- In a chiller's removable filter cassette, a gear motor turns the upper web roll once a month. Design the gear on that roll, which is also the roll's journal at this end.
- Pinion: 30 teeth, module 1.5, 20 degrees, 6 mm wide, 0.7 N m at stall. Its axis lies 49.9 mm behind and 16.2 mm above the roll's axis.
- The cassette pulls straight forward out of mesh and is pushed back by hand.
- Roll core: tube of 20 mm outside diameter, seat 16.2 mm wide and 15 mm deep, with a 3 mm cross hole 8 mm from its end for a spring pin.
- Outward from the tube's end, the ABS frame wall lies between 1.1 and 4.1 mm, with a 17.4 mm hole. The pinion's teeth run from 5 to 11 mm.
- The front grille is 34.8 mm ahead of the axis.
- Dry, dusty air. 2,000 a year.

The axes are 52.5 mm apart, so at module 1.5 the gear has 2 x 52.5 / 1.5 - 30 = 40 teeth. It is 63 mm across and clears the grille by 3.3 mm.

Gear and journal are one acetal moulding, which runs dry against the pinion and in the ABS wall. The tooth force is 0.7 / 0.0225 = 31 N. On 6 mm of width that bends a tooth to 31 / (6 x 1.5 x 0.39) = 9 MPa. Each tooth is 0.24 mm thinner than standard, so there is play when the cassette is pushed back into mesh.

Rim and web are both about 2.5 mm thick, for even cooling. The journal is 17 mm in diameter. Behind it, a fluted 16.5 mm end presses into the tube.

The press fit only locates; the pin carries the 0.93 N m. It bears with about 69 N on 3 x 2.1 mm of each hub wall, 11 MPa. Its hole is drilled after moulding, which saves side cores.

The model, in FreeCAD:

```python
"""Spindle gear. z = 0 is the gear's inner face, 5 mm outward from the tube's end; z runs into the tube."""

import FreeCAD as App
import Part
from FreeCAD import Vector
from math import acos, cos, degrees, radians, sin, tan

RIGHT = Vector(1, 0, 0)
UP = Vector(0, 0, 1)
DOWN = -UP
O = Vector()
SIDES = (-1, 1)
SPINDLE_D = 20
JOURNAL = 17
JOURNAL_L = 5
STUB_L = 14
STUB_SEAT = 16.2
STUB_PRESS = 0.3
PIN_AT = 8
MODULE = 1.5
GEAR_TEETH = 40
GEAR_W = 6


def polar(r, angle):
    return Vector(r * cos(radians(angle)), r * sin(radians(angle)), 0)


def turned(*profile):
    """A profile of (radius, z), revolved about z."""
    points = [Vector(r, 0, z) for r, z in profile]
    return Part.Face(Part.makePolygon(points + points[:1])).revolve(O, UP, 360)


def stub(head_d, head_t):
    """A hollow journal whose fluted end presses into the spindle."""
    r, end = (STUB_SEAT + STUB_PRESS) / 2, JOURNAL_L + STUB_L
    body = turned((5.9, -head_t), (head_d / 2, -head_t), (head_d / 2, 0), (JOURNAL / 2, 0), (JOURNAL / 2 - 0.06, JOURNAL_L), (r, JOURNAL_L), (r, JOURNAL_L + 6), (r - 0.35, end), (5.6, end))
    flute = Part.makeCone(1.55, 1.75, STUB_L, Vector(r + 1.2, 0, JOURNAL_L))
    return body.cut([flute.rotated(O, UP, 360 * k / 18) for k in range(18)])


def teeth(count):
    """Involute teeth at 20 degrees, the first on +x, with a rim and a web at z = 0."""
    pitch = MODULE * count / 2
    base, root, tip = pitch * cos(radians(20)), pitch - 1.25 * MODULE, pitch + MODULE

    def flank(r):
        return 90 / count - degrees(0.12 / pitch) + degrees(tan(radians(20)) - radians(20) - tan(acos(base / r)) + acos(base / r))

    def spline(points):
        curve = Part.BSplineCurve()
        curve.interpolate(points)
        return curve.toShape()

    radii = [max(base, root) + (tip - max(base, root)) * k / 3 for k in range(4)]
    half = flank(radii[0])
    edges = []
    for k in range(count):
        angle = 360 * k / count
        a, b = ([polar(r, angle + s * flank(r)) for r in radii] for s in SIDES)
        feet = [polar(root - 0.01, t) for t in (angle - half, angle + half, angle + 360 / count - half)]
        edges += [
            Part.makeLine(feet[0], a[0]),
            spline(a),
            Part.makeLine(a[-1], b[-1]),
            spline(b[::-1]),
            Part.makeLine(b[0], feet[1]),
            Part.makeLine(feet[1], feet[2]),
        ]
    wheel = Part.Face(Part.Wire(edges)).extrude(DOWN * GEAR_W)
    return wheel.cut(turned((root - 2.5, -GEAR_W), (root - 2.7, -2.5), (0, -2.5), (0, -GEAR_W)))


drilled = True

gear = teeth(GEAR_TEETH)
gear = gear.cut(Part.makeCylinder(11.8 / 2, 2.5, O, DOWN))
gear = gear.fuse(stub(23, 2.5)).removeSplitter()
if drilled:
    gear = gear.cut(Part.makeCylinder(3 / 2, SPINDLE_D, Vector(-SPINDLE_D / 2, 0, JOURNAL_L + PIN_AT), RIGHT))

result = gear
Part.show(result)
```
